A small four-wheeled rover hangs between two rockers, one on each side. This part runs across the body on the rockers' common axis and carries everything else. Fifty are needed a year.

Measured from the rover's middle and that axis:
- At 116 mm each side, a stub axle's flange bolts on with two M5 screws, 10 mm above and below the axis, each reaching 9.3 mm in.
- Two deck rails sit on top, 72 mm each side and 20 mm above the axis, with one M5 screw each.
- An electronics box hangs in front, 10 mm ahead of the axis, on four M5 screws: 50 mm each side, 10 mm above and below.
- A side cover is held from below by one M5 screw, 109.5 mm each side and 20 mm under the axis.
- Worst load: 411 N upward at one wheel pair, 179 mm from the middle.
- Mud and spray reach it.

Eight M5 fixings on three faces and two on each end suggest a slotted profile, where nuts slide to their places and no face needs drilling. A 20 × 40 mm section in 6063-T6, set on edge, matches the faces asked for: its slots lie 10 mm above and below the axis, and its narrow sides 20 mm away.

It is sawn to 232 mm. The two 4.2 mm core bores are already the tap drill for M5, so each end only needs tapping, 12 mm deep for screws that reach 9.3 mm.

The load bends it most at the deck rail: 411 × (179 − 72) = 44 Nm. A solid section would have a modulus of 5,333 mm³. Even a quarter of that gives 33 MPa, far below the alloy's yield. Black anodising keeps off the wet.

The nuts must go in before the axles, whose flanges partly close the ends.

The model, in build123d:

```python
"""Cross beam. z runs along it from one end, so the rover's middle is at z = 116; x points up and y ahead, both from the rockers' axis."""

from functools import cache
from build123d import *

CLEAR = {2: 2.2, 2.2: 2.7, 2.5: 2.7, 3: 3.4, 4: 4.5, 5: 5.5}
WALL = 3
CELL, CORE_BORE, END_THREAD = 20, 4.2, 12
SLOT = [(3.1, 10), (3.1, 8.2), (5.5, 8.2), (5.5, 6.6), (2.4, 3.5)]  # half a slot: across, out from the cell's centre
VOID = [(6.5, 2.4), (2.7, 6.2), (2.7, 8.2)]  # a quarter of the 20 x 40 profile's middle void
CROSS_HALF = 116
BAR_BEAM_X = -45
BAR_BEAM_HALF = 82
BOX_REAR = CELL / 2
COVER_REAR = -145
PIVOT_BOLT_R = 14.5
ROCKER_BEAM_LENGTH = 200
UPPER_ARM = 250
BEAM_START, UPPER_BEAM_END, FOREARM_BEAM_END = 13, 261, 207
HOUSING_BOLTS = (-5.5, 5.5)
AXES = {"x": (1, 0, 0), "y": (0, 1, 0), "z": (0, 0, 1)}
CUT = Mode.SUBTRACT


def across(axis, at):
    """The sketch plane square to an axis; it carries the other two coordinates in their usual order."""
    return {"x": Plane.YZ.offset(at), "y": Plane.XZ.offset(-at), "z": Plane.XY.offset(at)}[axis]


def prism(sketch, axis, start, end, mode=Mode.ADD):
    """Extrudes a sketch along an axis, from start to end."""
    extrude(across(axis, min(start, end)) * sketch, amount=abs(end - start), dir=AXES[axis], mode=mode)


def rounds(d, points):
    with BuildSketch() as sketch:
        with Locations(*points):
            Circle(d / 2)
    return sketch.sketch


def outline(points):
    """A polygon; a third number rounds that corner."""
    with BuildSketch() as sketch:
        area = sum(a[0] * b[1] - b[0] * a[1] for a, b in zip(points, [*points[1:], points[0]]))
        Polygon(*[p[:2] for p in (points if area > 0 else points[::-1])], align=None)
        for x, y, r in (p for p in points if len(p) == 3):
            fillet(sketch.vertices().sort_by_distance((x, y, 0))[0], r)
    return sketch.sketch


def holes(axis, start, end, d, points=((0, 0),)):
    prism(rounds(d, points), axis, start, end, CUT)


def mirrored(half):
    """A whole outline from the half that lies at positive first coordinates."""
    return [*half, *[(-u, *rest) for u, *rest in reversed(half)]]


def profile_section(cells):
    """20 x 20 or 20 x 40, slot 6; the long side lies along x."""
    centres = [0] if cells == 1 else [-CELL / 2, CELL / 2]
    with BuildSketch() as sketch:
        RectangleRounded(cells * CELL, CELL, 1.5)
        for x in centres:
            for angle in (0, 180, *((90, 270) if cells == 1 else (90,) if x < 0 else (270,))):
                with Locations(Location((x, 0), angle)):
                    add(outline(mirrored(SLOT)), mode=CUT)
        add(rounds(CORE_BORE, [(x, 0) for x in centres]), mode=CUT)
        if cells == 2:
            add(outline(mirrored([*[(u, -v) for u, v in reversed(VOID)], *VOID])), mode=CUT)
    return sketch.sketch


BEAMS = {  # cells, length, tapped ends, places of the cross holes along it, their screws
    "cross_beam": (2, 2 * CROSS_HALF, (0, 1), (), 5),
    "bar_beam": (2, 2 * BAR_BEAM_HALF, (), (), 5),
    "frame_rail": (1, BOX_REAR - COVER_REAR - WALL, (1,), (BOX_REAR, BOX_REAR - BAR_BEAM_X), 5),
    "rocker_beam": (2, ROCKER_BEAM_LENGTH, (), (ROCKER_BEAM_LENGTH / 2 - PIVOT_BOLT_R, ROCKER_BEAM_LENGTH / 2 + PIVOT_BOLT_R), 5),
    "upper_beam": (1, UPPER_BEAM_END - BEAM_START, (0,), [UPPER_ARM - BEAM_START + z for z in HOUSING_BOLTS], 4),
    "forearm_beam": (1, FOREARM_BEAM_END - BEAM_START, (0,), (), 5),
}


def core_bores(cells):
    return [(0, 0)] if cells == 1 else [(-CELL / 2, 0), (CELL / 2, 0)]


def beam(cells, length, ends, cross, bolt):
    with BuildPart() as part:
        extrude(profile_section(cells), length)
        for end in ends:
            holes("z", end * length, end * length + (1 - 2 * end) * END_THREAD, 5, core_bores(cells))
        if cross:
            holes("x", -CELL, CELL, CLEAR[bolt], [(0, z) for z in cross])
    return part.part


@cache
def make_cross_beam():
    return beam(*BEAMS["cross_beam"])


result = make_cross_beam()
```
